Copper water tubes, 12.7 outside, leave a vacuum pump through the rim of a steel ring. Each needs a fixed sleeve with a removable seal at its outer end. Distances run outwards from the ring's seat.

- The ring is 42 thick, with a 17 bore for each tube. The sleeve is welded on, vacuum-tight; its seat is cut to suit, up to 38 across.
- The tubes are 50 apart, and a round nut must fit on each sleeve.
- Seal: O-ring 12 × 2.5, pressed by a follower with a nose 17.1 across and 5 long.
- Inside the pump the tube is fixed 283 behind the seat, to a part that rises 2 mm when hot. Bending stress in the tube must stay under 75 MPa (E = 120 GPa), and it must not touch the bore.
- A hose fitting begins at 180.
- 120 a year.

The hot lift sets the length. With the tube held level at both ends, its stress is 6 × E × radius × lift ÷ length². Gripped 14 mm out, the free length is 297 and the stress 104 MPa. I make the sleeve 112 long and relieve its bore to 17 for the first 95. The tube is then free over about 379 mm, which gives 64 MPa. The relief leaves 2.15 mm round the tube, enough for the 2 mm rise.

Beyond it the bore narrows to 13 and guides the tube just behind the seal. The O-ring's seat is 17.2 across, leaving 2.25 mm for the 2.5 cord, and 6.5 deep. Ring and nose together need 7.5, so the follower stands out 1 mm and the nut always presses on the rubber.

It is turned from S235, which welds to the ring. The outside is 30, chamfered at the free end, to carry an M30 × 1.5 thread.

The part in CadQuery (millimetres):

```python
"""Gland sleeve."""

import cadquery as cq

SLEEVE_D = 30
SLEEVE_L = 112
PORT_BORE, SLEEVE_RELIEF = 17, 95  # room for the tube to rise 2 when the pump is hot
GLAND_BORE = 13
GLAND_SEAT = 17.2
GLAND_DEEP = 6.5


def stub(d, length, bore=GLAND_BORE, seat=GLAND_SEAT, deep=GLAND_DEEP):
    """A weld stub with a fine thread and an O-ring seat at its free end."""
    return (
        cq.Workplane("XY")
        .circle(d / 2)
        .extrude(length)
        .faces(">Z")
        .edges()
        .chamfer(1)
        .faces(">Z")
        .workplane()
        .cboreHole(bore, seat, deep)
    )


relief = (
    cq.Workplane("XZ")
    .polyline([(0, 0), (PORT_BORE / 2, 0), (PORT_BORE / 2, SLEEVE_RELIEF), (0, SLEEVE_RELIEF + 3.1)])
    .close()
    .revolve(360, (0, 0, 0), (0, 1, 0))
)

result = stub(SLEEVE_D, SLEEVE_L).cut(relief)
```
